Two identical rails carry the robot arm of a coffee kiosk across its welded frame. Please design the rail.

- Datum: middle of the span, top face.
- It is welded between two side rails, 40 mm high, whose inner faces are 780 mm apart.
- The rails lie 180 mm apart, centre to centre. A 10 mm steel plate, 200 x 200 mm, is welded on top of both, centred 40 mm left of the middle. The arm stands on it.
- The front rail also steadies an electrical panel on its front face: two M4 screws at mid-height, 30 and 350 mm right of the middle. The inside can't be reached.
- Load: arm and cup weigh 110 N, and the shoulder gives up to 42 N m fore and aft.
- The rail should sag less than 0.5 mm, since sag tilts the arm.
- Indoors, under a worktop where spills are possible. 400 a year.

The tipping moment loads one rail with 42 / 0.18 = 233 N, and half the weight adds 55 N: 288 N near mid-span.

I take 40 x 40 x 2 mm square tube in S235, as high as the side rails, so that it welds flush. With its round corners, its second moment of area is 69,400 mm⁴. Even with free ends it sags 288 x 780³ / (48 x 210,000 x 69,400) = 0.20 mm, at 16 MPa. Stiffness decides, not strength.

The tube is sawn to 780 mm and drilled in a jig. Two 6 mm holes go through the front wall only, at 30 and 350 mm from the middle. They take M4 blind rivet nuts, which are set from outside.

Both rails get the holes. They stay empty in the rear one, but there is only one piece to saw, stock and weld. Coating follows after the frame is welded.

The model, in build123d:

```python
"""Arm rail. The origin is on the tube's axis at mid-span, 20 mm below the top face; z points right, y up and x to the rear."""

from build123d import *

TUBE, TUBE_WALL, TUBE_R = 40, 2, 4  # frame of square tube
FRAME_X = 430
INNER_X = FRAME_X - TUBE
PLATE_X = 190
PLATE_W = 380
RIVET_HOLE = 6
CUT = Mode.SUBTRACT
MIDDLE = [(0, 0)]


def span(size, middle=0):
    return middle - size / 2, middle + size / 2


def prism(sketch, z, plane=Plane.XY, mode=Mode.ADD):
    extrude(plane.offset(z[0]) * sketch, amount=z[1] - z[0], dir=plane.z_dir, mode=mode)


def block(x, y, z, r=0, plane=Plane.XY, mode=Mode.ADD):
    with BuildSketch() as s:
        with Locations((sum(x) / 2, sum(y) / 2)):
            RectangleRounded(x[1] - x[0], y[1] - y[0], r) if r else Rectangle(x[1] - x[0], y[1] - y[0])
    prism(s.sketch, z, plane, mode)


def boss(d, z, at=MIDDLE, plane=Plane.XY, mode=Mode.ADD):
    with BuildSketch() as s:
        with Locations(*at):
            Circle(d / 2)
    prism(s.sketch, sorted(z), plane, mode)


def holes(d, z, at=MIDDLE, plane=Plane.XY):
    boss(d, z, at, plane, CUT)


z = span(2 * INNER_X)
across_x = [(RIVET_HOLE, 0, x, -1) for x in span(PLATE_W - 60, PLATE_X)]
across_y = ()

with BuildPart() as p:
    block(span(TUBE), span(TUBE), z, TUBE_R)
    block(span(TUBE - 2 * TUBE_WALL), span(TUBE - 2 * TUBE_WALL), z, TUBE_R - TUBE_WALL, mode=CUT)
    for plane, way, row in ((Plane.YZ, 1, across_x), (Plane.XZ, -1, across_y)):
        for d, offset, at, wall in row:
            holes(d, (0, way * wall * TUBE) if wall else (-TUBE, TUBE), [(offset, at)], plane)

result = p.part
```
